Behind the motor of a dry scroll vacuum pump, a cover closes the housing and carries the shaft's rear bearing. The datum is the housing's rear joint face, on the shaft axis.

- Housing: bore 122 H6, 5 mm deep; flange reaching 73 mm to each side, 83 mm up and 78 mm down; M5 threads 66 mm to each side and 46.5 mm above and below the axis.
- Bearing: 6204 with C4 play, 47 mm outside, 14 mm wide, from 2 mm behind the datum to 12 mm ahead of it. Its outer ring must stay tight when the cover runs 50 K above room temperature.
- Bearing seat true to the cover's own spigot, which centres it in the housing bore, within a position tolerance of 0.025 mm, because any error tilts the shaft and narrows the 0.15 mm gap between the scrolls.
- A spring presses the bearing backward with 130 N.
- The shaft turns at 1,800 rpm and ends 3 mm behind the datum.
- Yearly need: 3,000.

What matters here is where the bearing sits; the rest is a lid. The cover is die-cast in A380 and machined at the joint face, spigot, bearing seat and screw holes.

The spigot measures 121.98 mm, so in the 122 mm bore it can, at nominal sizes, shift the bearing by only 0.01 mm. With the bore at the top of H6 and the spigot at the bottom of js6 it is (122.025 - 121.9675) / 2 = 0.029 mm. The seat's position tolerance adds half its 0.025 mm, which makes 0.041 mm at the rear bearing. The shaft tilts about the main bearing, 191.5 mm ahead, and the scrolls end 134 mm beyond that, so up to 0.041 × 134 / 191.5 = 0.029 mm comes off the gap between them. To hold the seat's share, spigot and seat are turned in one clamping. The spigot is 4 mm long, to stay off the bottom of the 5 mm bore, and has a 0.5 mm lead-in.

The bearing sits in a hub that reaches forward into the housing, so the cover stands only 12 mm out behind the joint. The seat is bored 0.05 mm under the ring. Over 50 K aluminium outgrows steel by 47 × 11e-6 × 50 = 0.026 mm, which leaves the ring tight. A shoulder behind it takes the spring's 130 N.

The back wall is 3.5 mm thick, the spigot about 3 mm and the screwed flange 5.5 mm. The hollow behind the shoulder leaves 5.5 mm behind the end of the shaft.

The part in build123d (millimetres):

```python
"""Rear cover. y runs up and z forward along the shaft, from the cover's back; the brief's datum, the joint face, lies at z = 12."""

from math import radians, tan
from build123d import *

STOCK = 0.6
COVER_SLIP = 0.02
PRESS = 0.05  # the bearing's outer ring is shrunk in and stays tight when hot; the aluminium gives, so the bearing loses only 0.02 of its C4 play
REAR = 12
REAR_FLANGE = [(42, 83), (44, 58), (73, 56), (73, -56), (44, -58), (42, -78)]
COVER_T, COVER_WALL = 5.5, 3.5
COVER_SCREWS = [(y, z) for y in (-66, 66) for z in (-46.5, 46.5)]
SPIGOT_D = 122
SPIGOT_L = 4
SPIGOT_LEAD = 0.5
REAR_BEARING = (20, 47, 14)
REAR_BEARING_X = 10


def spin(outline, mode=Mode.ADD, plane=Plane.XZ, axis=Axis.Z, arc=360):
    """Revolves (r, z) about z."""
    with BuildSketch(plane) as section:
        Polygon(*outline, align=None)
    revolve(section.sketch, axis, arc, mode=mode)


def posts(plane, places, d, height, taper=0, mode=Mode.ADD):
    """Round bosses that rise from the plane."""
    with Locations(*[plane * Pos(*at) for at in places]):
        low = (Align.CENTER, Align.CENTER, Align.MIN)
        if taper:
            Cone(d / 2, d / 2 - height * tan(radians(taper)), height, align=low, mode=mode)
        else:
            Cylinder(d / 2, height, align=low, mode=mode)


def holes(plane, places, d, depth):
    """Holes sunk into the face that the plane lies on."""
    posts(plane.offset(-depth), places, d, depth, mode=Mode.SUBTRACT)


def drafted(sketch, height, taper, mode=Mode.ADD):
    """Extrudes a sketch with walls that lean in."""
    for face in sketch.faces():
        with BuildPart() as prism:
            extrude(face, height)
            if taper:
                draft(prism.faces().filter_by(Plane(face), reverse=True), Plane(face), taper)
        add(prism.part, mode=mode)


def top(z):
    return Plane.XY.offset(z)


def rear_outline(plane):
    with BuildSketch(plane) as outline:
        Polygon(*REAR_FLANGE[::-1], *[(-y, z) for y, z in REAR_FLANGE], align=None)
        fillet(outline.vertices(), 4)
    return outline.sketch


def cover_casting():
    seat, step, hub_end = REAR_BEARING[1] / 2, REAR_BEARING_X + STOCK, REAR_BEARING_X + REAR_BEARING[2]
    spigot, inner = SPIGOT_D / 2 + STOCK, SPIGOT_D / 2 - COVER_WALL
    with BuildPart() as part:
        drafted(rear_outline(top(REAR - COVER_T)), COVER_T + STOCK, -2)
        fillet(part.edges().group_by(Axis.Z)[0], 2)
        # dome, spigot and bearing hub
        spin([(0, 0), (spigot - 2, 0), (spigot, 2), (spigot + 0.3, REAR), (spigot - 0.2, REAR + SPIGOT_L), (0, REAR + SPIGOT_L)])
        spin([(0, COVER_WALL), (inner - 2, COVER_WALL), (inner, COVER_WALL + 2), (inner + 0.5, REAR + SPIGOT_L), (0, REAR + SPIGOT_L)], Mode.SUBTRACT)
        spin([(seat - 6, COVER_WALL), (seat + 6, COVER_WALL), (seat + 4.5, COVER_WALL + 1.5), (seat + 3.7, hub_end), (seat - 0.2, hub_end), (seat - 0.9, step),
              (seat - 4, step), (seat - 4.5, COVER_WALL + 1.5)])
    return part.part


spigot, tip = (SPIGOT_D - COVER_SLIP) / 2, REAR + SPIGOT_L
with BuildPart() as part:
    add(cover_casting())
    spin([(spigot, REAR), (100, REAR), (100, tip), (spigot - SPIGOT_LEAD, tip), (spigot, tip - SPIGOT_LEAD)], Mode.SUBTRACT)
    posts(top(REAR_BEARING_X), [(0, 0)], REAR_BEARING[1] - PRESS, 30, mode=Mode.SUBTRACT)
    holes(top(REAR), COVER_SCREWS, 5.5, COVER_T)

result = part.part
```
